We need the fixed axle for the two steered wheels of a pallet wrapping robot. Measure from its middle. Two steel cheeks, each 6 mm thick, hold it; their outer faces are 38 mm out on either side, and their holes will be cut to your diameter.

A wheel runs at each end. Its hub is 44 mm wide, starts 108 mm out, and has a 6004 bearing flush with each face and a spacer between the inner rings. Those rings are 20 mm in the bore and 27 mm outside, and only they may be touched. They must be clamped endwise, and the wheels must come off for service.

The pair carries 2.1 kN under braking; on an uneven joint in the floor, one wheel may take it all. Concrete floors, dust, now and then a wet patch. 250 a year.

If one wheel takes 2.1 kN, its middle is 130 mm out and the cheek's face 38, so the axle bends there with 2.1 × 92 = 193 N m. At 20 mm diameter that would be 246 MPa beside a weld. At 30 mm it is 73 MPa, so the axle is 30 mm thick between the wheels.

It steps down to 20 mm for the bearings, where the moment is only 46 N m, or 59 MPa. A 4 mm collar of 26 mm in between bears on the inner ring and stays clear of the seal.

Each journal is 43.5 mm long, half a millimetre less than the hub. An M8 screw in the tapped end with a washer therefore clamps the rings and not the shaft. The piece is turned from bright S355 bar, which can be welded into the cheeks.

CAD program (CadQuery, mm):

```python
"""Front axle."""

import math
import cadquery as cq

PITCH = {3: 0.5, 4: 0.7, 5: 0.8, 6: 1, 8: 1.25, 10: 1.5, 12: 1.75, 20: 2.5}
JOURNAL = 20
FRONT_W = 50
FRONT_Y = 105
FRONT_HUB = 44
AXLE_D = 30


def tan(angle):
    return math.tan(math.radians(angle))


def tap(d, depth):
    """A blind thread, drilled three pitches deeper."""
    core, floor = (d - PITCH[d]) / 2, -depth - 3 * PITCH[d]
    return (
        cq.Workplane("XZ")
        .polyline([(0, 0), (d / 2, 0), (d / 2, -depth), (core, -depth), (core, floor), (0, floor - core * tan(31))])
        .close()
        .revolve(360, (0, 0), (0, 1))
    )


FRONT_SEAT = FRONT_Y + (FRONT_W - FRONT_HUB) / 2

end = FRONT_SEAT + FRONT_HUB - 0.5
hole = tap(8, 18).translate((0, 0, end))

result = (
    cq.Workplane("XY")
    .cylinder(2 * end, JOURNAL / 2)
    .faces("<Z or >Z")
    .edges()
    .chamfer(0.5)
    .union(cq.Workplane("XY").cylinder(2 * FRONT_SEAT, 26 / 2))
    .union(cq.Workplane("XY").cylinder(2 * (FRONT_SEAT - 4), AXLE_D / 2))
    .cut(hole)
    .cut(hole.mirror("XY"))
)
```
